Job: to fix the post of a carrying rail to the outside of a robot's hull, so that the rail can be unbolted. Four per robot, 80 a year.

Take the datum where the post's axis crosses the line of the hull wall's top edge.
- The post is 20 mm square steel tube, upright against this part's outer face and welded to it. It ends 34 mm below the datum.
- The hull wall is 5 mm aluminium with two 6.6 mm holes, 26 mm to one side of the post's axis, 30 and 54 mm below the datum. M6 × 20 button screws and lock nuts go through them. At the two rear posts the wall ends 2 mm from the datum, on the holes' side, so that more than half of the post's width has no wall behind it.
- The deck cover lies on the wall's top edge and must stay removable.
- Carrying pulls up with 400 N at the rail, 125 mm out from the wall.
- The same part must serve posts with their holes on either side.

A flat plate does this, laser cut from 6 mm S355 so that it welds to the steel post. Being flat, it turns over to serve the other hand.

The lift makes a moment of 400 N × 125 mm = 50 Nm, which presses the plate's top against the wall and pulls its bottom away. The plate therefore runs down to 64 mm below the datum. About its top edge the two screws have levers of 28 and 52 mm, and the lower one carries about 750 N, which is little for an M6. At the rear posts the wall still backs the top edge on the screws' side, so the levers are the same there.

The plate is 24 mm wide at its top and widens to 48 mm toward the screws. This leaves a ledge for the weld: 2 mm along the post's free side, 2 mm or more along the other, and at least 4 mm below the post's end. The top stops 2 mm under the deck cover. The screws have 10 mm to the nearest edges, and their heads stand clear of the post for a key. Corners are rounded to 4 mm.

The part in build123d (millimetres):

```python
"""Rail foot."""

from build123d import *

CLEAR = {3: 3.4, 4: 4.5, 5: 5.5, 6: 6.6, 8: 9, 10: 11}  # ISO 273 medium holes
FOOT_T = 6
FOOT_SCREWS = ((26, -30), (26, -54))
FOOT_OUTLINE = [(-12, -2), (-12, -38), (16, -64), (36, -64), (36, -20), (12, -2)]


def outline(corners, plane=Plane.XY):
    """A face through corners (x, y) or rounded corners (x, y, radius)."""
    if sum(a[0] * b[1] - a[1] * b[0] for a, b in zip(corners, corners[1:] + corners[:1])) < 0:
        corners = corners[::-1]
    with BuildSketch(plane, mode=Mode.PRIVATE) as face:
        Polygon(*[c[:2] for c in corners], align=None)
        for c in corners:
            if len(c) == 3:
                fillet(face.vertices().sort_by_distance((c[0], c[1], 0))[0], c[2])
    return face.sketch


with BuildPart() as foot:
    extrude(outline([(*corner, 4) for corner in FOOT_OUTLINE]), FOOT_T)
    with Locations(*FOOT_SCREWS):
        Hole(CLEAR[6] / 2)

result = foot.part
```
